This is the front housing and foot of a small geared motor for a brick-built toy. Datum: under the middle of its front edge, y to the rear.

The unit stands on 2 x 6 studs of the 8 mm grid (studs 4.9 x 1.8), and carries 2 x 2 studs at z 22.4 over its first 16 mm. It may be 24 wide. The output axis runs along y at z 12.2. The output's 7.2 mm journal turns in your part from the front to y 6.4.

The ring gear, 17.8 across with two side lugs 6 high and 21.1 over their ends, sits with its front at y 7.9. It must not turn under 0.048 N m. All inner parts enter from behind. A rear shell, with its roof at z 25.5, slides on over the motor from y 24 to 48. You decide how it is held; children must not get it off by hand. 40,000 a year.

The nose has to grip studs, carry a bearing and hold the shell, so it is one ABS moulding, with slides for the front and the inside.

The journal runs in a 7.4 mm bore, 6.3 mm long, in a boss with 1.3 mm of wall. Ribs 1 mm thick tie the boss to the housing, and two of them end at y 7.9 as stops for the ring gear. Its lugs lie between the flat side walls, and their corners bear on them: 0.048 N m over the lugs' 6 mm height is 8 N on each.

The foot runs the unit's full length, so the shell never carries a stud joint. Above it, a crossbar on a short stem has a barb at each end for a window in the shell. Each arm bends by 0.6 mm over 6.9 mm as the shell goes on: 1.5 x 0.95 x 0.6 / 6.9² = 1.8 % strain, which ABS takes for a single fitting. A screw hole underneath at y 44 locks the shell's rear end.

The part in build123d (millimetres):

```python
"""Motor nose."""

import math
from build123d import *

PITCH = 8
PLATE_H = 3.2
PLAY = 0.1  # a brick stands this far inside its grid lines
STUD_D, STUD_H = 4.9, 1.8
GRIP = 0.02  # interference a side on studs, axles and pins; the system holds their diameters within 0.02
CORNER_R = 0.6  # inside the housings, half their wall
DRAFT = 0.5  # on walls deeper than a plate
INSET = (PITCH - STUD_D) / 2 + GRIP  # grid line to the inside of a wall
TUBE_FLATS, TUBE_BORE = 6.46, STUD_D - 2 * GRIP  # a tube grips between four studs, or round one
TUBE_D = 6.9  # thicker between its four flats, so that it fills
POST_D = PITCH - STUD_D + 2 * GRIP  # between the studs under a narrow brick
WALL = 1.2
MOTOR_W, MOTOR_L, MOTOR_H, MOTOR_Z = 23.8, 6 * PITCH, 25.5, 12.2
DECK_H, DECK_L, NOSE_L = 7 * PLATE_H, 2 * PITCH, 3 * PITCH
MOTOR_KNEE, MOTOR_SHOULDER, MOTOR_ROOF_W = 7.2, 19, 14.4
MOTOR_WALL, MOTOR_FLOOR, NOSE_RIB, ROOM_DRAFT = 1.3, 3.3, 1, 0.55
CATCH_Y = 26.8
CATCH_W = 2.4
CATCH_AT = 3.7
TONGUE_W, TONGUE_IN, TONGUE_OUT, CATCH_OUT = 3.2, 2.4, 1.4, 0.9  # width, and depths under the skin
YOKE_W, YOKE_STEM, YOKE_Y, YOKE_Z = 15, 3, (NOSE_L + 1.2, 30), (21.45, 22.4)  # the springy crossbar that carries both catches
OUTPUT_D = 7.2
BEARING_END = 6.4
RING_Y = 7.9
RUN = 0.2
LEAD = 0.3  # chamfer on the gear train's pins, bores and tooth ends
MOTOR_SCREW_Y, MOTOR_SCREW = 44, (1.6, 6, 3, 1.3)
ADD, CUT, KEEP = Mode.ADD, Mode.SUBTRACT, Mode.INTERSECT
BASE = (Align.CENTER, Align.CENTER, Align.MIN)
AXIS, SIDES = [(0, 0)], (-1, 1)


def tan(angle):
    return math.tan(math.radians(angle))


def grid(nx, ny, at=(0, 0)):
    return [(at[0] + (i - (nx - 1) / 2) * PITCH, at[1] + (j - (ny - 1) / 2) * PITCH) for i in range(nx) for j in range(ny)]


def span(n):
    return n * PITCH - 2 * PLAY


def outline(*points):
    """A closed outline. A point of four numbers is an arc: through the first pair, to the second."""
    with BuildSketch() as sketch:
        with BuildLine():
            here = points[0]
            for p in [*points[1:], points[0]]:
                if len(p) == 4:
                    ThreePointArc(here, p[:2], p[2:])
                elif math.dist(here, p) > 1e-6:
                    Line(here, p)
                here = p[-2:]
        make_face()
    return sketch.sketch


def rectangle(w, l, r=0, at=(0, 0)):
    with BuildSketch() as sketch:
        with Locations(at):
            RectangleRounded(w, l, r) if r else Rectangle(w, l)
    return sketch.sketch


def prism(sketch, z0, z1, draft=0, mode=ADD):
    """The sketch from z0 to z1, narrowing by the draft."""
    return extrude(Pos(0, 0, z0) * sketch, abs(z1 - z0), dir=(0, 0, z1 - z0), taper=draft, mode=mode)


def block(w, l, z0, z1, at=(0, 0), draft=0, mode=ADD):
    return prism(rectangle(w, l, at=at), z0, z1, draft, mode)


def along(sketch, y0, y1, draft=0, mode=ADD):
    """A front view (x, z) from y0 to y1."""
    return extrude(Plane.XZ.offset(-y0) * sketch, abs(y1 - y0), dir=(0, y1 - y0, 0), taper=draft, mode=mode)


def posts(d, z0, z1, places=AXIS, draft=0, mode=ADD):
    """Round posts or holes, d across at z0 and narrowing by the draft toward z1."""
    h = abs(z1 - z0)
    ends = [d / 2, d / 2 - h * tan(draft)][:: 1 if z1 > z0 else -1]
    with Locations(*[(x, y, min(z0, z1)) for x, y in places]):
        Cone(*ends, h, align=BASE, mode=mode) if draft else Cylinder(d / 2, h, align=BASE, mode=mode)


def studs(places, z, bore=0):
    posts(STUD_D, z, z + STUD_H, places)
    if bore:
        posts(bore, z, z + STUD_H, places, mode=CUT)


def tubes(places, h, draft=0, mode=ADD):
    """Outsides of tubes, with a flat toward each of the four studs round them."""
    with BuildPart() as tube:
        posts(TUBE_D, 0, h, draft=draft)
        prism(Rot(0, 0, 45) * rectangle(TUBE_FLATS, TUBE_FLATS), 0, h, draft, KEEP)
    with Locations(*places):
        add(tube.part, mode=mode)


def room(nx, ny, h, draft=0):
    """The hollow under a brick, with the tubes or posts that grip the studs below."""
    with BuildPart() as hollow:
        block(nx * PITCH - 2 * INSET, ny * PITCH - 2 * INSET, 0, h, draft=draft)
        if nx > 1 and ny > 1:
            tubes(grid(nx - 1, ny - 1), h, -draft, CUT)
            posts(TUBE_BORE, 0, h, grid(nx - 1, ny - 1), draft)
        elif ny > 1:
            posts(POST_D, 0, h, grid(1, ny - 1), -draft, CUT)
            for place in grid(1, ny - 1) if h > PLATE_H else []:  # a web ties each tall post to the walls
                block(PITCH, 1, STUD_H + 0.2, h, place, -draft, CUT)
    return hollow.part


def motor_section(top, roof, inset=0):
    """The housing's ten-sided front view; it is widest at the axis."""
    w = MOTOR_W / 2
    half = [(span(2) / 2, PLATE_H), (w - 0.1, MOTOR_KNEE), (w, MOTOR_Z), (w - 0.15, MOTOR_SHOULDER), (roof / 2, top)]
    with BuildSketch() as section:
        add(outline(*half, *[(-x, z) for x, z in reversed(half)]))
        if inset:
            offset(amount=-inset, kind=Kind.INTERSECTION)
        fillet([v for v in section.vertices() if v.Y > MOTOR_KNEE - 1 and abs(v.Y - MOTOR_Z) > 1], 3 - inset)
    return section.sketch


def motor_room(top, roof, y0, y1, floor, draft):
    """The room behind a wall, which narrows by the draft from y0 to y1; its corners and its blind, narrow end are rounded."""
    w = MOTOR_W / 2 - MOTOR_WALL - 0.1
    half = [(6.2, floor), (w, MOTOR_KNEE + 0.5), (w, MOTOR_SHOULDER - 0.5), (roof / 2 - 0.6, top - WALL)]
    with BuildPart() as hollow:
        along(outline(*half, *[(-x, z) for x, z in reversed(half)]), y0, y1, draft)
        fillet(hollow.edges().group_by(Axis.Y)[1], 2 * CORNER_R)
        fillet(hollow.edges().group_by(Axis.Y)[-1 if draft > 0 else 0], CORNER_R)
    return hollow.part


def tongue(side, deep, shallow, width=CATCH_W):
    """Section of a catch, between two depths under the housing's slanted shoulder."""
    eaves = Vector(MOTOR_ROOF_W / 2, MOTOR_H)
    down = (Vector(MOTOR_W / 2 - 0.15, MOTOR_SHOULDER) - eaves).normalized()
    corners = [eaves + down * (CATCH_AT + w / 2) + Vector(down.Y, -down.X) * d for w, d in ((-width, deep), (width, deep), (width, shallow), (-width, shallow))]
    return outline(*[(side * p.X, p.Y) for p in corners])


def yoke_section():
    """Front view of the crossbar with a tongue at each end. As the shell rides over the barbs, each arm bends down by 0.6 over 6.9: a strain of 1.8 %."""
    low, high = YOKE_Z
    with BuildSketch() as section:
        add(rectangle(YOKE_W, high - low, at=(0, (low + high) / 2)))
        for s in SIDES:
            add(tongue(s, TONGUE_IN, TONGUE_OUT, TONGUE_W))
    return section.sketch


stem = rectangle(YOKE_STEM, 2.5, at=(0, YOKE_Z[0] + 1.25))
with BuildPart() as hollow:
    add(motor_room(DECK_H, span(2), MOTOR_WALL + PLAY, MOTOR_L, MOTOR_FLOOR, -ROOM_DRAFT))
    with Locations((0, 0, MOTOR_Z)):
        Cylinder(OUTPUT_D / 2 + 1.4, 2 * BEARING_END, rotation=(90, 0, 0), mode=CUT)
    fillet(hollow.edges(Select.LAST).group_by(Axis.Y)[0], CORNER_R)
    with Locations((0, 0, MOTOR_Z)):
        Box(MOTOR_W, 2 * BEARING_END, NOSE_RIB, mode=CUT)
        Box(NOSE_RIB, 2 * BEARING_END, MOTOR_H, mode=CUT)
        with GridLocations(MOTOR_W - 3.6, 0, 2, 1):  # stops for the ring gear
            Box(3.6, 2 * RING_Y, NOSE_RIB, mode=CUT)
    flanks = hollow.edges().filter_by(lambda e: min(abs(e.center().X), abs(e.center().Z - MOTOR_Z)) < NOSE_RIB / 2 + GRIP)
    fillet(flanks.filter_by_position(Axis.Y, 0, BEARING_END - PLAY), NOSE_RIB / 2)
    add(motor_room(MOTOR_H, MOTOR_ROOF_W, DECK_L + MOTOR_WALL, MOTOR_L, MOTOR_KNEE - 2, -ROOM_DRAFT))
    for s in SIDES:
        along(tongue(s, TONGUE_IN, 0, TONGUE_W), NOSE_L, 0, -DRAFT, CUT)
    for w, top in ((YOKE_W, YOKE_Z[0] + WALL), (YOKE_STEM, MOTOR_H)):  # a shelf and a web carry the stem
        along(rectangle(w, top - YOKE_Z[0], at=(0, (top + YOKE_Z[0]) / 2)), NOSE_L, 0, -DRAFT, CUT)
with BuildPart() as nose:
    along(motor_section(DECK_H, span(2)), PLAY, DECK_L + PLAY)
    along(motor_section(MOTOR_H, MOTOR_ROOF_W), DECK_L + PLAY, NOSE_L)
    block(span(2), span(6), 0, PLATE_H, (0, MOTOR_L / 2))
    add(hollow.part, mode=CUT)
    with Locations((0, MOTOR_L / 2, 0)):
        add(room(2, 6, STUD_H + 0.1), mode=CUT)
    with Locations((0, 0, MOTOR_Z)):
        Cylinder((OUTPUT_D + RUN) / 2, 2 * BEARING_END, rotation=(90, 0, 0), mode=CUT)
    with Locations((0, BEARING_END, MOTOR_Z)):
        Cone((OUTPUT_D + RUN) / 2 + LEAD, (OUTPUT_D + RUN) / 2, LEAD, rotation=(90, 0, 0), align=BASE, mode=CUT)
    studs(grid(2, 2, (0, DECK_L / 2)), DECK_H)
    posts(MOTOR_SCREW[0] + 0.2, 0, MOTOR_FLOOR, [(0, MOTOR_SCREW_Y)], mode=CUT)
    block(MOTOR_SCREW[2] + 0.4, 4, 0, STUD_H + 0.1, (0, MOTOR_SCREW_Y - 0.6), mode=CUT)  # the last tube is opened for the screw's head
    along(stem, NOSE_L, YOKE_Y[1])
    along(yoke_section(), *YOKE_Y)
    for s in SIDES:  # the barbs show in the shell's windows
        loft([Plane.XZ.offset(-CATCH_Y - y) * tongue(s, 2, depth) for y, depth in ((0, CATCH_OUT), (0.5, CATCH_OUT), (1.9, TONGUE_OUT + 0.1))], ruled=True)

result = nose.part
```
